A 4.5 kg drone may come down at 1 m/s on four legs, and the foot of each leg has to absorb 0.56 J without passing on much more than 350 N. It sits between two leg plates 2.5 mm thick and 22 mm apart; with radius from the craft's centre and z from the arms' underside, the plates end at z −55.5 between radius 81 and 91, and two spacers 5 mm across join them at (85, −28.5) and (86, −50.5). The sole must stand at least 60 mm below the arms to protect the battery, a propeller sweeps in to radius 98.4, and 1,200 feet a year meet grit, rain and tarmac.

Stopping 0.56 J at 350 N takes about 3.2 mm of give, or 110 N/mm. TPU of 95 Shore A is soft enough for that and resists wear; the rate is an estimate to be tested.

The shin fills the 22 mm between the plates. Below them the foot widens to 27 mm, so after 0.3 mm of give their ends come down on it and the load does not hang on the spacers alone. The sole is at z −67.5 and has an arch across it that leaves two toes. The tip stops at radius 95, clear of the propeller.

At 1,200 a year a mould is reasonable. It opens across the shin, and a slide from each side forms the bores and the hollow between them. With 1° of draft the bores narrow from 5.3 to 4.9 mm at the middle, where they grip the spacers. The toes are solid and slow to cool.

CAD program (CadQuery, mm):

```python
"""Foot."""

import cadquery as cq

CORNER_R = 2
DRAFT = 1
POST_D = 5
LEG_BAR_L = 22
FOOT_BARS = [(85, -28.5), (86, -50.5)]
FOOT_W = LEG_BAR_L
FOOT_SHIN = [(79.5, -24, 3), (89.5, -24, 3), (91.3, -57, 0), (81.5, -57, 0)]
FOOT_TOE = [(81.5, -55.8, 0), (92, -55.8, 1), (95, -58.5), (94.5, -67.5, 2.5), (88.5, -67.5, 2.5), (85.5, -59.5), (81.5, -58.3, 1)]
SOLE_HALF = [(4, -65, 4), (9, -67.8, 3), (12.3, -67.8, 2.5), (13.6, -61, 4), (13.6, 0, 0)]  # across the foot: two toes and an arch
SOLE_R = 91.5  # the sole's crown, from which its draft falls away
FOOT_POCKET_HALF, FOOT_POCKET_DEPTH, FOOT_POCKET_BEVEL = [(0, -51), (8.3, -44), (8.3, -35), (0, -26)], 1.3, 35
FOOT_CORE = [(83.7, -33.5), (87.6, -33.5), (88.2, -45.5), (84.4, -45.5)]  # hollow between the bars
FOOT_CORE_R, FOOT_BORE = 1.5, POST_D + 0.3  # the bores narrow inward and grip the bars


def flipped(corners):
    """The mirror image about the centre line."""
    return [(-x, *rest) for x, *rest in corners]


def whole(half):
    return half + flipped([corner for corner in half[::-1] if corner[0]])


def profile(corners, radius=0):
    """A sketch through the corners, each rounded by its own radius or the common one."""
    points = [corner[:2] for corner in corners]
    sketch = cq.Sketch().polygon(points + points[:1])
    for x, y, *own in corners:
        r = own[0] if own else radius
        if r:
            sketch.vertices(cq.selectors.NearestToPointSelector((x, y, 0))).fillet(r).reset()
    return sketch


# The bores for the bars and the hollow between them, from one side to the middle.
cores = (
    cq.Workplane("XZ", origin=(0, FOOT_W / 2, 0))
    .placeSketch(profile(FOOT_CORE, FOOT_CORE_R))
    .extrude(FOOT_W / 2, taper=DRAFT)
    .pushPoints(FOOT_BARS)
    .circle(FOOT_BORE / 2)
    .extrude(FOOT_W / 2, taper=DRAFT)
)

(top_r, top_z, _), *_, (low_r, low_z, _) = FOOT_SHIN
lean = (low_r - top_r) / (top_z - low_z)
shin = cq.Plane((top_r + lean * top_z, 0, 0), (0, 1, 0), (1, 0, lean))

toe = cq.Workplane("XZ").placeSketch(profile(FOOT_TOE, CORNER_R)).extrude(FOOT_W, both=True)
sole = (
    cq.Workplane("YZ", origin=(SOLE_R, 0, 0))
    .placeSketch(profile(whole(SOLE_HALF)))
    .extrude(FOOT_W, both=True, taper=DRAFT)
)
leg = cq.Workplane("XZ").placeSketch(profile(FOOT_SHIN)).extrude(FOOT_W / 2, both=True)
pocket = (
    cq.Workplane(shin)
    .placeSketch(profile(whole(FOOT_POCKET_HALF), CORNER_R))
    .extrude(FOOT_POCKET_DEPTH, both=True, taper=FOOT_POCKET_BEVEL)
)

result = (
    toe.intersect(sole)
    .union(leg)
    .cut(pocket)
    .cut(cores)
    .cut(cores.mirror("XZ", (0, 0, 0)))
)
```
